- Closes the filter well in a pool robot's belly, lets dirty water in, and carries the filter bag out for emptying, without tools.
- Datum: centre of the well, z = 0 on its lower edge. Floor at z = -16.9.
- The well is 322 x 248 mm outside, corners R14, with 3 mm walls. Its throat, 269.6 x 229.6 mm, seals on the bag's hem: 1 mm felt round a 6 mm elastic foam cord.
- Catch edges at x = ±152, z = 4.4, in side niches 38.6 mm wide that start at x = ±139.5 and rise to z = 44.5.
- It carries two bag hoops of 3 mm wire, legs at (±98, ±102), and two non-return flaps, 210 mm wide, on 4 mm pins at y = ±80, z = 20.7.
- 16 m³/h flows in, and the inflow should suck the robot onto walls.
- Water standing on it: 120 N.
- 20,000 a year.

The latches decide the material. They are part of the lid, and PP bends again and again without cracking. Each is a hairpin, 2.6 mm thick, with a 1.5 mm barb over the well's edge and a finger tab below. Half of 120 N acts 11 mm from the inner leg, which sees about 60 × 10.9/35 = 19 MPa.

Two intakes of 192 x 24 mm take the flow at about 0.5 m/s. Their walls rise 19.5 mm, so that the flaps close on top and dirt stays in. A skirt round the lid ends 9.4 mm above the floor and throttles the inflow, which gives the suction.

The bag's hem stretches over ten small lips on an upright rim, and the rim presses it outward against the throat. The seal then doesn't depend on play in the latches. Sockets hold the hoops' legs.

The lid is injection moulded. Windows under the lips, outside the seal, let the steel through without slides.

CAD program (build123d, mm):

```python
"""Bottom lid. The well's lower edge, z = 0 in the brief, is at z = 20.5 here."""

import math
from build123d import *

SIDES = (-1, 1)  # right, left
DRAFT = 1.0
FINE_DRAFT = 0.6  # bores, bosses and running faces
SHUT_OFF = 4  # draft where steel shuts on steel
WALL = 2.5
PILOT = {2.9: 2.3, 3.5: 2.8, 4.2: 3.4}  # thread-forming screws, ISO 7049
RIM_X = 193
CHASSIS_WALL = 3
WELL_HALF = (161, 124)
WELL_CORNER = 14
WELL_Z = 20.5
LEDGE, LEDGE_H = 6, 4.4
SHELF_Z = WELL_Z + LEDGE_H
HEM_CORD = 6
HEM_GAP = 4.3
HEM_LIP, HEM_LIP_Z = (40, 2.2), WELL_Z + HEM_CORD + 0.2
SKIRT_Z = 13  # the water squeezes in under the lid's skirt, and its suction holds the robot on a wall with about 17 N
BAG_HALF = (134, 114)
BAG_CORNER = 22
BAG_RIM_Z = 44
INTAKE_Y, INTAKE, INTAKE_TOP = 62, (192, 24), 40
VALVE_Y = 80
VALVE_T = 2.5
VALVE_PIN_D = 4
CRADLE_X = 107
VALVE_Z, VALVE_END_X, VALVE_END_PLAY = INTAKE_TOP + VALVE_T / 2, CRADLE_X + 4, 0.6
VALVE_SCREWS = [(sx * CRADLE_X, sy * (VALVE_Y + 6.8)) for sx in SIDES for sy in SIDES]
VALVE_SEAT_Z = VALVE_Z + VALVE_PIN_D / 2 + 0.3
HOOP_X = 98
HOOP_HALF = 102
HOOP_D = 3
HOOP_FOOT = 23
LATCH_ROOT_X = 140
LATCH_WIDTH = 36
LATCH_BEND_Z = 58
LATCH_T = 2.6
LATCH_CATCH = 1.5
LATCH_BARB_Z = SHELF_Z + 0.25


def lean(length, angle=FINE_DRAFT):
    """How far a drafted face moves in over this length."""
    return length * math.tan(math.radians(angle))


def lathe(points, mode=Mode.ADD, at=((0, 0),)):
    """Revolves a profile of (r, z) about upright axes; a third number is the radius of that corner."""
    profile = Face(Wire.make_polygon([(r, 0, z) for r, z, *_ in points]))
    for r, z, radius in (point for point in points if len(point) == 3):
        profile = profile.fillet_2d(radius, [profile.vertices().sort_by_distance((r, 0, z))[0]])
    add([Pos(x, y) * Solid.revolve(profile, 360, Axis.Z) for x, y in at], mode=mode)


def boss(d, root, tip, at=((0, 0),), mode=Mode.ADD, draft=FINE_DRAFT):
    """Round bosses or cores, d across at the tip and wider toward the root."""
    lathe([(0, root), (d / 2 + lean(abs(tip - root), draft), root), (d / 2, tip), (0, tip)], mode, at)


def pilot_profile(screw, mouth, floor):
    r, way = PILOT[screw] / 2 + lean(screw), math.copysign(1, floor - mouth)
    return [(0, mouth), (r + 0.4, mouth), (r, mouth + 0.4 * way), (r - lean(abs(floor - mouth)), floor), (0, floor)]


def pilot(screw, mouth, floor, at):
    """Pilot holes for a thread-forming screw, with a lead-in."""
    lathe(pilot_profile(screw, mouth, floor), Mode.SUBTRACT, at)


def block(size, root, tip, at=((0, 0),), mode=Mode.ADD, corner=0, draft=FINE_DRAFT):
    """Ribs, pads or pockets of this size at the root, narrower toward the tip."""
    with BuildPart(mode=Mode.PRIVATE) as one:
        with BuildSketch(Plane.XY.offset(root)):
            RectangleRounded(*size, corner) if corner else Rectangle(*size)
        extrude(amount=tip - root, taper=draft)
    add([Pos(x, y) * one.part for x, y in at], mode=mode)


def bag_plan(out, root, tip, mode=Mode.ADD, draft=DRAFT):
    """The plan of the bag's inside, this much larger."""
    block([2 * (half + out) for half in BAG_HALF], root, tip, mode=mode, corner=BAG_CORNER + out, draft=draft)


def latch_reach():
    """The outer face of a latch's free leg."""
    return WELL_HALF[0] - CHASSIS_WALL - LEDGE - 0.3


def latch_sides():
    """The room between a latch's side faces, which are drafted both ways from its barb; above it the mould shuts off along them."""
    half, barb = LATCH_WIDTH / 2, LATCH_BARB_Z
    top = half - lean(48, SHUT_OFF)
    with BuildPart() as part:
        with BuildSketch(Plane.YZ):
            Polygon((half - 0.2, barb - 12), (half, barb), (top, barb + 48), (-top, barb + 48), (-half, barb), (0.2 - half, barb - 12), align=None)
        extrude(amount=RIM_X)
    return part.part


def latch():
    """A hairpin spring with a barb and a finger tab."""
    outer, barb = latch_reach(), LATCH_BARB_Z
    middle, r = (LATCH_ROOT_X + outer) / 2, (outer - LATCH_ROOT_X) / 2 - 0.6
    with BuildPart() as part:
        with BuildSketch(Plane.XZ):
            with BuildLine():
                ThreePointArc((middle - r, LATCH_BEND_Z), (middle, LATCH_BEND_Z + r), (middle + r, LATCH_BEND_Z))
                Polyline((middle + r, LATCH_BEND_Z), (outer - 0.1, barb + 8), (outer + 0.3 + LATCH_CATCH, barb + 1.2), (outer + 0.3 + LATCH_CATCH, barb + 0.2), (outer, barb), (outer - 0.15, WELL_Z - 6), (outer - LATCH_T + 0.15, WELL_Z - 6), (middle + r - LATCH_T, LATCH_BEND_Z))
                ThreePointArc((middle + r - LATCH_T, LATCH_BEND_Z), (middle, LATCH_BEND_Z + r - LATCH_T), (middle - r + LATCH_T, LATCH_BEND_Z))
                Polyline((middle - r + LATCH_T, LATCH_BEND_Z), (LATCH_ROOT_X + LATCH_T, WELL_Z - WALL), (LATCH_ROOT_X, WELL_Z - WALL), (middle - r, LATCH_BEND_Z))
            make_face()
        extrude(amount=LATCH_WIDTH, both=True)
        add(latch_sides(), mode=Mode.INTERSECT)
    return part.part


def hoop_feet():
    return [(sx * HOOP_X, sy * HOOP_HALF) for sx in SIDES for sy in SIDES]


def hem_lips():
    """Where the lips stand on the rim's face: x along it, y outward."""
    half_x, half_y = (half - HEM_GAP - lean(HEM_LIP_Z - WELL_Z, DRAFT) for half in BAG_HALF)
    return [Rot(0, 0, turn + more) * Pos(x, out) for turn in (0, 180) for more, out, along in ((0, half_y, (-70, 0, 70)), (90, half_x, (-50, 50))) for x in along]


def lip_windows():
    """Under each lip, for the steel that forms it; they lie on the pool's side of the seal."""
    under, draft = WELL_Z - WALL, 3
    more = 2 * lean(HEM_LIP_Z - under, draft)
    with BuildPart() as window:
        block((HEM_LIP[0] + 0.6 + more, HEM_LIP[1] + 0.4 + more), under, HEM_LIP_Z, [(0, HEM_LIP[1] / 2 + 0.1)], draft=draft)
    return [place * window.part for place in hem_lips()]


under, intakes = WELL_Z - WALL, [(0, side * INTAKE_Y) for side in SIDES]
with BuildPart() as part:
    block([2 * half for half in WELL_HALF], WELL_Z, SKIRT_Z, corner=WELL_CORNER, draft=DRAFT)
    block([2 * (half - 2.2) for half in WELL_HALF], SKIRT_Z, under, mode=Mode.SUBTRACT, corner=WELL_CORNER - 2.2, draft=DRAFT)
    with BuildPart():  # the rim that carries the bag
        bag_plan(-HEM_GAP, WELL_Z, BAG_RIM_Z)
        bag_plan(-HEM_GAP - 2.2, BAG_RIM_Z, WELL_Z, Mode.SUBTRACT)
    with BuildPart(mode=Mode.PRIVATE) as lip:
        block((HEM_LIP[0], 2 * HEM_LIP[1]), HEM_LIP_Z, HEM_LIP_Z + 4, draft=25)
    add([place * lip.part for place in hem_lips()])
    add(lip_windows(), mode=Mode.SUBTRACT)
    block([size + 2 * WALL for size in INTAKE], WELL_Z, INTAKE_TOP, intakes, corner=4 + WALL)
    block(INTAKE, under, INTAKE_TOP, intakes, Mode.SUBTRACT, 4)
    block((2, 2 * INTAKE_Y - INTAKE[1] - 2), WELL_Z, WELL_Z + 8, [(x, 0) for x in (-70, 0, 70)])
    # locating ribs just inside the well
    block((14, 2), WELL_Z, WELL_Z + 4, [(sx * 138, sy * (WELL_HALF[1] - CHASSIS_WALL - 1.3)) for sx in SIDES for sy in SIDES], draft=6)
    block((2, 50), WELL_Z, WELL_Z + 4, [(sx * (WELL_HALF[0] - CHASSIS_WALL - 1.3), sy * 78) for sx in SIDES for sy in SIDES], draft=6)
    # cradles and end stops of the intake flaps, and sockets of the bag's hoops
    block((2, 7), WELL_Z, VALVE_SEAT_Z, [(sx * (VALVE_END_X + VALVE_END_PLAY + 0.8), sy * VALVE_Y) for sx in SIDES for sy in SIDES])
    block((WALL, 10), WELL_Z, VALVE_SEAT_Z, [(x, math.copysign(VALVE_Y, y)) for x, y in VALVE_SCREWS])
    boss(8.4, WELL_Z, VALVE_SEAT_Z, VALVE_SCREWS)
    block((6, VALVE_PIN_D + 0.5), VALVE_SEAT_Z, VALVE_Z - VALVE_PIN_D / 2 - 0.05, [(x, math.copysign(VALVE_Y, y)) for x, y in VALVE_SCREWS], Mode.SUBTRACT)
    pilot(4.2, VALVE_SEAT_Z, WELL_Z + 1, VALVE_SCREWS)
    boss(HOOP_D + 4.4, WELL_Z, BAG_RIM_Z - 3, hoop_feet())
    lathe([(0, HOOP_FOOT), (HOOP_D / 2 - 0.04, HOOP_FOOT), (HOOP_D / 2 - 0.04, BAG_RIM_Z - 3.6), (HOOP_D / 2 + 0.5, BAG_RIM_Z - 3), (0, BAG_RIM_Z - 3)], Mode.SUBTRACT, hoop_feet())
    # the latches stand in notches
    notch = WELL_HALF[0] + 2 - LATCH_ROOT_X - LATCH_T
    block((notch, LATCH_WIDTH + 3), SKIRT_Z, WELL_Z, [(side * (LATCH_ROOT_X + LATCH_T - 0.2 + notch / 2), 0) for side in SIDES], Mode.SUBTRACT, draft=0)
    add([latch(), Rot(0, 0, 180) * latch()])

result = part.part
```
